- Purpose: a guard inside a warm-air outlet of a transformer bay with live 11 kV parts.
- The outlet is an opening 880 wide × 728 high in a 2 mm steel wall. The screen is fixed to the wall's inner face, with at least 20 mm of overlap all round.
- Hooded louvres on the outside have 0.25 m² of free area. The screen must not choke them.
- A cable rail crosses inside, 18 mm from the wall's inner face.
- It must stop a 12.5 mm ball pushed with 30 N, and stay earthed through the wall.
- Air at up to about 60 °C, some damp and dust.
- 120 a year.

Area and finger safety pull against each other, so the slots are long and narrow: 168 × 10 mm. Ten is safely under the 12.5 mm ball. Five columns of 52 slots give 0.44 m², about 1.7 times the louvres' area, so the screen isn't the throttle.

The sheet is 1.5 mm DC01, 936 × 784, which overlaps the opening by 28 mm on each side. Steel can be welded to the wall and is earthed by it.

Strips of 4 mm between the slots leave the sheet limp, so its top and bottom edges are folded to 12 mm, which stays short of the cable rail's plane at 18 mm. Slots and outline are cut flat in one setting before the two folds.

The part in build123d (millimetres):

```python
"""Outlet screen."""

from functools import cache
from build123d import *

LIGHT_T = 1.5
OUTLET_VENT = (936, 784)
VENT_RIM = 28
LOUVRE, LOUVRE_PITCH, SCREEN_SLOT, SCREEN_PITCH = (168, 17, 10.5), (176, 20), 10, 14
CUT = Mode.SUBTRACT
ORIGIN = ((0, 0),)
X, Y, Z = Vector(1, 0, 0), Vector(0, 1, 0), Vector(0, 0, 1)


def both(half):
    return (-half, half)


def row(count, pitch):
    return [pitch * (k - (count - 1) / 2) for k in range(count)]


def prism(axis, span, sketch, mode=Mode.ADD, centres=ORIGIN):
    plane, way = {"X": (Plane.YZ, X), "Y": (Plane.XZ, Y), "Z": (Plane.XY, Z)}[axis]
    start = Pos(way * min(span)) * plane.location
    faces = [face.moved(start * Pos(*at)) for face in sketch.faces() for at in centres]
    extrude(faces, max(span) - min(span), dir=way, mode=mode)


def pad(axis, span, size, centres=ORIGIN, r=0, mode=Mode.ADD):
    with BuildSketch() as sketch:
        RectangleRounded(*size, r) if r else Rectangle(*size)
    prism(axis, span, sketch.sketch, mode, centres)


def window(axis, span, size, centres=ORIGIN, r=0):
    pad(axis, span, size, centres, r, CUT)


def outline(points):
    """A closed sketch through points; a third number rounds that corner."""
    with BuildSketch() as sketch:
        with BuildLine():
            Polyline([p[:2] for p in points], close=True)
        make_face()
        for x, y, r in (p for p in points if len(p) == 3):
            fillet(sketch.vertices().sort_by_distance((x, y, 0))[0], r)
    return sketch.sketch


def folded(points, t, r=None):
    """The section of a strip bent along points, with its metal on the right and inside radius r (t if left out)."""
    r = r or t
    spots = [Vector(*p) for p in points]
    ways = [(b - a).normalized() for a, b in zip(spots, spots[1:])]
    near, far = [], []
    for spot, before, after in zip(spots, [ways[0], *ways], [*ways, ways[-1]]):
        other = spot + (before + after).cross(Z) * (t / (1 + before.dot(after)))
        turn = before.cross(after).Z
        radii = ((), ()) if abs(turn) < 1e-9 else ((r,), (r + t,)) if turn > 0 else ((r + t,), (r,))
        near.append((spot.X, spot.Y, *radii[0]))
        far.append((other.X, other.Y, *radii[1]))
    return outline(near + far[::-1])


def vent_field(size, rise=LOUVRE_PITCH[1]):
    xs, zs = (row((length - 2 * VENT_RIM) // pitch, pitch) for length, pitch in zip(size, (LOUVRE_PITCH[0], rise)))
    return [(x, z) for x in xs for z in zs]


def screen(size):
    """A slotted guard behind the louvres, stiffened by its folded edges."""
    with BuildPart() as part:
        prism("X", both(size[0] / 2), folded([(12, -size[1] / 2), (0, -size[1] / 2), (0, size[1] / 2), (12, size[1] / 2)], LIGHT_T))
        window("Y", (0, LIGHT_T), (LOUVRE[0], SCREEN_SLOT), vent_field(size, SCREEN_PITCH))
    return part.part


@cache
def make_outlet_screen():
    return screen(OUTLET_VENT)


result = make_outlet_screen()
```
